Design the arm that joins one motor to a quadcopter's hub. Measure x outward from the frame's centre. Two 2 mm plates, 4 mm apart, grip the root out to x = 50; M3 screws cross it at x = 21.6 and 42.4. The arm must pull out lengthwise with the inner screw still in place. Its neighbours meet it at the centre at 90 degrees, and a 5 mm post stands at x = 33.1, y = −11.5.

The motor's axis is at x = 180. It is 28 mm across, with M3 holes 16 or 19 mm apart on diagonals at 45 degrees to the arm, and a shaft end up to 7 mm across. It pulls up 15 N and may rise about 4 mm from the arm's own bending. Aim for 25 g, and expect wet grass. Carbon and glass laminate can't be cut here. The yearly need is 10,000 of this hand.

Stiffness per gram decides this arm. In 7075-T6, 4 mm thick and 16 wide, it is stiff enough but weighs about 36 g. A pocket in the underside, 3.2 deep, takes out 11 g. It starts 7 mm wide just beyond the plates and grows to 14 at the motor's base, as the moment falls. The rise is then about 3.3 mm, and the stress at the pocket's start about 70 MPa.

The root is an open fork, 3.1 wide, so it slides off the inner screw; its tips are rounded to lead it back on. The outer hole is 3.1 too, because play there is magnified at the motor. The edge beside the post is straight and passes it by 1 mm. The other edge tapers inward by 6.5 degrees, and the end is mitred against the neighbours.

The pad has four slots for both motor patterns and an 8 mm centre hole. Its outline is a leaf with one point. The arm is drilled, pocketed and routed from sheet, then anodised.

The part in CadQuery (millimetres):

```python
"""Arm. Along x from the frame's centre. With its outer screw out and the inner one slackened, it pulls out lengthwise."""

import math
import cadquery as cq

WHEELBASE = 360  # between opposite motor axes
ARM_ANGLE = 45
STACK = 30.5  # flight controller pattern 30.5 x 30.5, M3; the inner arm screws stand on it
EAR_SQUARE = 60  # outer arm screws
M3_CLEAR = 3.2
LEAD_IN = 0.3  # countersink on the side where a screw enters its hole
ARM_T = 4
ARM_W = 16
ARM_HOLE = 3.1
ROOT_TAPER = 6.5  # degrees by which the root narrows on the outer side
ROOT_GAP = 0.3  # between the mitres of neighbouring roots
ROOT_TIP_R = 1  # the fork's tips, which lead it onto the inner screw
POCKET = [(52, 3.5, 3.2), (167, 7, 3.5)]  # underneath, from the plates' ear to the motor's base: it brings aluminium near the mass of flat carbon
POCKET_SKIN = 0.8
PAD_R = 15
PAD_NECK = 17  # from the motor axis back to where the leaf leaves the shank
PAD_POINT = (19, 10.8)  # from the motor axis
PAD_BACK_R = 32
PAD_THROAT_ANGLE = 14  # where the point leaves the round
PAD_BLENDS = (30, 2, 10, 16)  # long neck, point, throat, short neck
SHAFT_HOLE = 8
MOTOR_PATTERN = (16, 19)  # standard motor base: M3, opposite holes 16 or 19 apart
MOTOR_SLOT_W = M3_CLEAR
EAR_R = ARM_W / 2
CLAMP_SIDE_R = 12
MOTOR_R = WHEELBASE / 2
EAR_X = EAR_SQUARE / math.sqrt(2)  # along an arm
STACK_X = STACK / math.sqrt(2)


def polar(radius, angle):
    return cq.Vector(radius * math.cos(math.radians(angle)), radius * math.sin(math.radians(angle)))


motor, half = cq.Vector(MOTOR_R, 0), ARM_W / 2
long_neck, point = motor + cq.Vector(-PAD_NECK, half), motor + cq.Vector(*PAD_POINT)
throat = motor + polar(PAD_R, PAD_THROAT_ANGLE)
short_neck = motor + cq.Vector(-math.sqrt(PAD_R**2 - half**2), -half)
tip_x = ROOT_GAP / math.sqrt(2)
small, large = MOTOR_PATTERN

# The waist's round is centred on the diagonal between neighbouring arms and touches the tapered side
ear = cq.Vector(EAR_X, 0)
side = ear + polar(EAR_R, 90 + ROOT_TAPER)
waist = polar(
    (EAR_R + CLAMP_SIDE_R - EAR_X * math.sin(math.radians(ROOT_TAPER)))
    / math.cos(math.radians(ARM_ANGLE + ROOT_TAPER)),
    ARM_ANGLE,
)
waist_start = waist + polar(CLAMP_SIDE_R, 180 + ARM_ANGLE + math.degrees(math.asin(ROOT_GAP / 2 / CLAMP_SIDE_R)))
waist_end = waist + polar(CLAMP_SIDE_R, ROOT_TAPER - 90)

arm = (
    cq.Workplane("XY")
    # Root: a quarter of the clamp plate's X, mitred against its neighbours, straight where it passes a standoff
    .moveTo(tip_x, 0)
    .lineTo(waist_start.x, waist_start.y)
    .threePointArc(waist + polar(CLAMP_SIDE_R, -90), waist_end)
    .lineTo(side.x, side.y)
    .threePointArc(ear + polar(EAR_R, 90 + ROOT_TAPER / 2), (EAR_X, half))
    # Shank and leaf-shaped motor pad
    .lineTo(long_neck.x, long_neck.y)
    .radiusArc(point, PAD_BACK_R)
    .lineTo(throat.x, throat.y)
    .threePointArc(motor + cq.Vector(0, -PAD_R), short_neck)
    .lineTo(tip_x + half, -half)
    .close()
    .extrude(ARM_T)
)

# Fork round the inner screw
fork = cq.Workplane("XY").slot2D(2 * STACK_X + ARM_HOLE, ARM_HOLE).extrude(ARM_T)
arm = arm.cut(fork).edges("|Z and <X").fillet(ROOT_TIP_R)

for place, radius in zip((long_neck, point, throat, short_neck), PAD_BLENDS):
    arm = arm.edges(cq.selectors.NearestToPointSelector((place.x, place.y, ARM_T / 2))).fillet(radius)

# Motor base
arm = (
    arm.faces(">Z")
    .workplane(origin=(MOTOR_R, 0, ARM_T))
    .hole(SHAFT_HOLE)
    .polarArray((small + large) / 4, 45, 360, 4)
    .slot2D((large - small) / 2 + MOTOR_SLOT_W, MOTOR_SLOT_W)
    .cutThruAll()
)

# Pocket
(x0, y0, r0), (x1, y1, r1) = POCKET
pocket = (
    cq.Workplane("XY")
    .polyline([(x0, -y0), (x1, -y1), (x1, y1), (x0, y0)])
    .close()
    .extrude(ARM_T - POCKET_SKIN)
    .edges("|Z and <X")
    .fillet(r0)
    .edges("|Z and >X")
    .fillet(r1)
)
arm = arm.cut(pocket)

# Outer screw
result = (
    arm.faces(">Z")
    .workplane(origin=(EAR_X, 0, ARM_T))
    .cskHole(ARM_HOLE, ARM_HOLE + 2 * LEAD_IN, 90)
)
```
